- Horizontal plate inside a pick-and-place machine. It carries two board conveyors and must hold them level with each other.
- Datum: plate centre, top face. x runs across the line, y along it.
- Sits between two steel walls 836 mm apart, on two upright steel plates at x = ±412.
- Guide rails along x at y = ±270, 670 long, 17 M3 screws each at 40 pitch.
- Fixed conveyor feet at x = ±350, M5 screws from below at y = ±248 and ±292.
- Lift cylinders at x = ±190, M8 screws from below at y = ±19.5. Each pushes with 400 N.
- Cameras at (±445, -78), M6 threads 48 either side in y.
- Nozzle stands at (445, 82) and (-445, -238), M6 screws from below 12 either side in y.
- Sensors, M3, at (14, 245) and (-14, -245).
- Cable bundles, up to 40 mm thick with their plugs, pass at (372, 150) and (-372, -150).
- A docked cart reaches in to x = ±496.
- 400 a year.

Everything that touches a board stands on this plate, so stiffness and a flat top matter more than weight. I use S235 plate, laser-cut to 980 x 836 mm. That carries the cameras and still leaves 6 mm to the docked cart.

The top is milled flat once the plate is welded in, which leaves 24.5 mm. Even if one lift's 400 N acted alone at mid-span, over the 808 mm between the uprights, the plate would bend by only 0.02 mm. A 10 mm plate would bend about fifteen times as far.

The plate is welded in, and the top is milled and the hole patterns are drilled afterwards, because weld shrinkage would warp the one and move the others. Parts that can be reached from above get threads: M3 for guides and sensors, M6 for cameras. Conveyor feet, cylinders and nozzle stands are screwed from below through clearance holes. Two 44 mm holes pass the cables.

CAD program (CadQuery, mm):

```python
"""Deck. Heights are from the floor: the top face, the brief's datum, lies at z = 720."""

import cadquery as cq

WALL_Y = (418, 443)
DECK_X, DECK_Z = 490, (695.5, 720)
FIXED_X = 345
RAIL_T = 10
LEG_Y = 270
LEG_SCREW = 22
GUIDE_L = 670
HOME_SENSOR = (14, 245)
LIFT_X = 190
BAY_Y = -78
CAMERA_X = 445
CHANGER_Y = 160
CAMERA_SCREWS, CHANGER_SCREWS = [(CAMERA_X, -48), (CAMERA_X, 48)], [(CAMERA_X, CHANGER_Y - 12), (CAMERA_X, CHANGER_Y + 12)]
DECK_HOLE = (372, 150)
PITCH = {2: 0.4, 3: 0.5, 4: 0.7, 5: 0.8, 6: 1, 8: 1.25, 16: 2, 20: 2.5}
CLEARANCE = {3: 3.4, 4: 4.5, 5: 5.5, 6: 6.6, 8: 9, 16: 16.5}
RAILS = {"20": (20, 17.5, 60, 5, 8.5), "15": (15, 15, 60, 4, 5.3), "mini 15": (15, 10, 40, 3, 4.5), "mini 9": (9, 6.5, 20, 3, 3.5)}
CYLINDERS = {32: (112, 48, 62, 80, 12, 44, 78, 39), 40: (120, 54, 94, 116, 12, 44, 86, 47), 50: (148, 64, 84, 107, 16, 60, 110, 54)}


def both(half):
    return (-half, half)


def around(centres, pattern):
    return [(a + u, b + v) for a, b in centres for u, v in pattern]


def tapped(m, depth):
    """Sizes for cboreHole: the thread at full diameter, the core drilled two pitches deeper."""
    return m - PITCH[m], m, depth, depth + 2 * PITCH[m]


def rail_holes(size, length):
    pitch = RAILS[size][2]
    count = int((length - 14) // pitch) + 1
    return [pitch * (k - (count - 1) / 2) for k in range(count)]


def cylinder_holes(bore):
    return [(0, y) for y in both(CYLINDERS[bore][-1] / 2)]


def turned_round(points, y=0):
    """A pattern and its twin at the other end, about the point (0, y)."""
    return [(s * a, y + s * b) for s in (1, -1) for a, b in points]


LEG_SCREW_Y = [s * LEG_Y + d for s in (1, -1) for d in both(LEG_SCREW)]

top, t = DECK_Z[1], DECK_Z[1] - DECK_Z[0]
result = (
    cq.Workplane("XY", origin=(0, 0, DECK_Z[0]))
    .box(2 * DECK_X, 2 * WALL_Y[0], t, centered=(True, True, False))
    .faces(">Z")
    .workplane(origin=(0, 0, top))
    .pushPoints(turned_round([DECK_HOLE]))
    .hole(44)
    .pushPoints([(x, y) for x in rail_holes("mini 15", GUIDE_L) for y in both(LEG_Y)])
    .cboreHole(*tapped(3, 8))
    .pushPoints(turned_round([(FIXED_X + RAIL_T / 2, y) for y in LEG_SCREW_Y]))
    .hole(CLEARANCE[5])
    .pushPoints(turned_round(around([(LIFT_X, 0)], cylinder_holes(32))))
    .hole(CLEARANCE[8])
    .pushPoints(turned_round(CHANGER_SCREWS, BAY_Y))
    .hole(CLEARANCE[6])
    .pushPoints(turned_round(CAMERA_SCREWS, BAY_Y))
    .cboreHole(*tapped(6, 12))
    .pushPoints(turned_round([HOME_SENSOR]))
    .cboreHole(*tapped(3, 8))
)
```
